On top of a hotel robot's head sits a wide-angle camera that needs a see-through cover, strong enough for a bag put down on it. The camera stands on a steel bracket whose upper face is 919 mm above the floor; its room is a ball of 41 mm radius centred at height 952, 108 mm ahead of the robot's centre. The bracket and the head moulding above it are joined by two 4.2 mm screws, 72 mm to each side and 96 mm ahead of the centre, and the cover may use the same screws. A touch screen begins 50 mm ahead of the centre. Indoor use, 2,000 pieces a year.

The camera looks out in many directions, so the cover is half a ball round its centre: the wall is 2 mm thick everywhere above height 952, and the view bends equally little on all sides. The outer radius of 48 mm leaves 5 mm round the camera's room and stays 10 mm away from the screen.

PC is tough enough for a bag and moulds clear; a smoke tint makes the camera less obvious. Below the ball a drum widens by 1 degree down to the bracket, which lets the part leave its mould.

Two ears, 2.5 mm thick and 16 mm wide, reach out to the existing screws with 4.5 mm holes. They are clamped between the bracket and the head moulding, so the dome needs no screws of its own, and a load on top goes down the drum's sides into the steel bracket and on through those two screws.

The model, in CadQuery:

```python
"""Dome."""

import math
import cadquery as cq

THIN_WALL = 2.5
DOME_R = 48
DOME_Y = -108
DOME_Z = 952
DOME_FOOT_Z = 919
DOME_WALL = 2
DOME_SCREWS = [(-72, -96), (72, -96)]
CLEAR = {3: 3.4, 4: 4.5, 5: 5.5, 6: 6.6, 8: 9}  # clearance holes by screw


def dome_body(grow=0, below=0):
    """The dome: half a ball on a slightly tapered drum."""
    r, foot = DOME_R + grow, DOME_FOOT_Z - below
    flare = (DOME_Z - foot) * math.tan(math.radians(1))
    mid = r * math.sqrt(0.5)
    return (
        cq.Workplane("YZ", origin=(0, DOME_Y, 0))
        .moveTo(0, DOME_Z + r)
        .lineTo(0, foot)
        .lineTo(r + flare, foot)
        .lineTo(r, DOME_Z)
        .threePointArc((mid, DOME_Z + mid), (0, DOME_Z + r))
        .close()
        .revolve(360, (0, 0), (0, 1))
    )


ears = (
    cq.Workplane("XY", origin=(0, 0, DOME_FOOT_Z))
    .pushPoints([(0, DOME_SCREWS[0][1])])
    .slot2D(2 * DOME_SCREWS[1][0] + 16, 16)
    .pushPoints(DOME_SCREWS)
    .circle(CLEAR[4] / 2)
    .extrude(THIN_WALL)
)

dome = dome_body().union(ears).cut(dome_body(-DOME_WALL, 1))

result = dome
```
